Background: this part closes the rear end of a kerosene heater's combustion chamber and carries the burner. Angles run anticlockwise from 3 o'clock, seen from the rear.

- Chamber tube: 148.8 mm inside, welded to this part.
- Burner head: held on the rear face by three ST4.2 screws at radius 40, at 90, 210 and 330°. Spray and swirling air enter along the axis.
- Two live spark electrodes, 1.6 mm thick, pass 21.2 mm from the axis. Their spark gap is 3.5 mm, and they must not spark to this part.
- Flame sensor: a view 5 mm wide, leaning 40° toward the axis, crosses at radius 47.4, at 300°. Its bracket has ST4.2 screws at radius 62.6, at 283 and 317°.
- Heat cut-out bracket: one ST4.2 screw at radius 60, at 120°.
- Besides the burner's air, pass 7 g/s at about 20 Pa.
- Runs at about 210 °C, its rim hotter.
- 60,000 a year.

A shallow cup suits the tube: its 12 mm rim fits inside the bore and gives room for spot welds. It is drawn from 1 mm stainless 430, which stands the heat without a coating, and has an inside radius of 3 mm.

The central hole is 56 mm. The electrodes' outer sides lie 22 mm from the axis, which leaves 6 mm to the edge. That is more than the 3.5 mm gap, so the spark jumps at the tips.

Eight 18 mm holes at radius 59 add air. Their 2,036 mm² pass about 0.6 × 2,036 mm² × 5.8 m/s × 1.2 kg/m³ = 8.5 g/s at 20 Pa, to be confirmed by firing. They stand in two groups of four, which leaves solid sheet for the two brackets.

The sensor's hole is 10 mm, because a 5 mm view at 40° cuts an oval about 7.4 mm long. Screw holes are 3.2 mm, for tapping screws. All are pierced after drawing.

The model, in CadQuery:

```python
"""Back plate. The axis is z, which points to the rear, as does the rim; x is at 3 o'clock."""

from math import cos, radians, sin, tan
import cadquery as cq

PLATE_T = 1
PILOT = 3.2
CHAMBER_R = 75
CHAMBER_T = 0.6
END_T, END_RIM, END_R, THROAT_D = 1, 12, 3, 56
AIR_HOLES, AIR_HOLE_R, AIR_HOLE_D = (-15, 15, 45, 75, 165, 195, 225, 255), 59, 18  # with the swirl vanes they pass 10.5 g/s, 1.5 times what the fuel needs
HEAD_SCREW_R = 40
BRACKET_R = 60  # from the axis to the cut-out bracket's screw, and to the midpoint between the sensor bracket's two
EYE_ANGLE, EYE_TILT, EYE_PITCH, EYE_D, EYE_HOLE = -60, 40, 36, 11, 10
EYE_KNEE = (68.5, 8)
LIMIT_ANGLE = 120


def polar(r, angle):
    return r * cos(radians(angle)), r * sin(radians(angle))


HEAD_SCREWS = [polar(HEAD_SCREW_R, a) for a in (90, 210, 330)]
EYE = cq.Location((0, 0, 0), (0, 0, 1), EYE_ANGLE)
EYE_SCREWS = [(BRACKET_R, s * EYE_PITCH / 2) for s in (-1, 1)]
SIGHT = (
    cq.Location((EYE_KNEE[0], 0, EYE_KNEE[1]))
    * cq.Location((0, 0, 0), (0, 1, 0), EYE_TILT)
    * cq.Location((-EYE_D, 0, PLATE_T / 2))
)  # it looks along -z
SIGHT_X, _, SIGHT_Z = SIGHT.toTuple()[0]
SIGHT_R = SIGHT_X - SIGHT_Z * tan(radians(EYE_TILT))

PILOTS = [
    *HEAD_SCREWS,
    polar(BRACKET_R, LIMIT_ANGLE),
    *[(EYE * cq.Location((x, y, 0))).toTuple()[0][:2] for x, y in EYE_SCREWS],
]

# the flat's rear face is z = 0
pan = (
    cq.Workplane("XY", origin=(0, 0, -END_T))
    .circle(CHAMBER_R - CHAMBER_T)
    .extrude(END_T + END_RIM)
    .edges("<Z")
    .fillet(END_R + END_T)
    .faces(">Z")
    .shell(-END_T)
)

result = (
    pan.copyWorkplane(cq.Workplane("XY", origin=(0, 0, END_RIM)))
    .pushPoints([(0, 0)])
    .hole(THROAT_D)
    .pushPoints([polar(SIGHT_R, EYE_ANGLE)])
    .hole(EYE_HOLE)
    .pushPoints([polar(AIR_HOLE_R, a) for a in AIR_HOLES])
    .hole(AIR_HOLE_D)
    .pushPoints(PILOTS)
    .hole(PILOT)
)
```
